- The shield of an SHV feedthrough: a plug locks on one end, a 5 mm wide clip on the other.
- All depths in mm from the mouth.
- Plug, IEC 60498: 9.65 outside, 8.1 bore for its spring fingers, which reach up to 15 deep.
- Two studs, 4.25 deep: heads 2 across and 11 over their tips, 0.8 high; shanks 1.15 across, 0.55 long. Each takes 225 N along the axis and needs a square seat.
- Inner alumina: 6.6 across from 1.75 to 23.5, then 5 across to 34.5. It must be held gas-tight and centred. A live 5 kV washer sits on its far end; stay 3.5 away.
- Outer alumina: 9.77 bore, joined from 13 to 16.5 deep.
- The flange face lies at 24.2; the clip sits beyond it.
- Vacuum on the far side, 100 bakes at 450 °C.
- 200 a year.

Alumina is joined both inside and outside this tube, so it is Kovar, which grows much as alumina does. It is turned from bar and nickel plated for brazing.

The plug fixes 9.65 and 8.1. A land narrows the bore to 6.7 between 16.7 and 22.8 deep, beyond the fingers, and holds the inner ceramic with 0.1 of play. Its ends slope, and the filler ring lies on the air-side slope. Past the land the bore is 8.1 again, which leaves 1.55 of vacuum round the ceramic's nose.

The tube ends at 30.5. That gives the clip 6.2 of straight wall beyond the flange face and keeps about 4.4 to the live washer.

Two flats, 9.4 across, seat the studs squarely and set their 11 span; each is 2.18 wide, just over a stud's head. The cross holes are 1.2. At this weakest section the 450 N pull makes 450/19.7 = 23 MPa. A 0.3 chamfer at the mouth leads the fingers in.

The part in build123d (millimetres):

```python
"""Shell. z = 0 is the mouth; the studs stand along y."""

from build123d import *

BREAK = 0.1  # broken edges
SHELL_D, SHELL_BORE = 9.65, 8.1
SHELL_L = 30.5
LEAD_IN = 0.3  # for the plug's spring fingers
LAND_D, LAND_FROM, LAND_TO = 6.7, 16, 23.5  # carries the inner insulator
FLATS, FLAT_L = 9.4, 5  # seats of the studs
STUD_AT = 4.25
STUD_HOLE = 1.2
UP = (Align.CENTER, Align.CENTER, Align.MIN)


def rims(builder, *places):
    """The circular edges at the given (diameter, z)."""
    circles = builder.edges().filter_by(GeomType.CIRCLE)
    return [e for e in circles for d, z in places if abs(2 * e.radius - d) + abs(e.arc_center.Z - z) < 0.001]


slope = (SHELL_BORE - LAND_D) / 2
with BuildPart() as shell:
    Cylinder(SHELL_D / 2, SHELL_L, align=UP)
    Hole(SHELL_BORE / 2)
    with BuildSketch(Plane.XZ):  # land; the filler ring lies on its air-side slope
        Polygon((SHELL_BORE / 2, LAND_FROM), (SHELL_BORE / 2, LAND_TO),
                (LAND_D / 2, LAND_TO - slope), (LAND_D / 2, LAND_FROM + slope), align=None)
    revolve(axis=Axis.Z)
    chamfer(rims(shell, (SHELL_BORE, 0)), LEAD_IN)
    chamfer(rims(shell, (SHELL_D, 0), (SHELL_D, SHELL_L), (SHELL_BORE, SHELL_L)), BREAK)
    with Locations((0, FLATS / 2, STUD_AT), (0, -SHELL_D / 2, STUD_AT)):
        Box(SHELL_D, (SHELL_D - FLATS) / 2, FLAT_L, align=(Align.CENTER, Align.MIN, Align.CENTER), mode=Mode.SUBTRACT)
    with Locations(Location((0, 0, STUD_AT), (90, 0, 0))):
        Hole(STUD_HOLE / 2)

result = shell.part
```
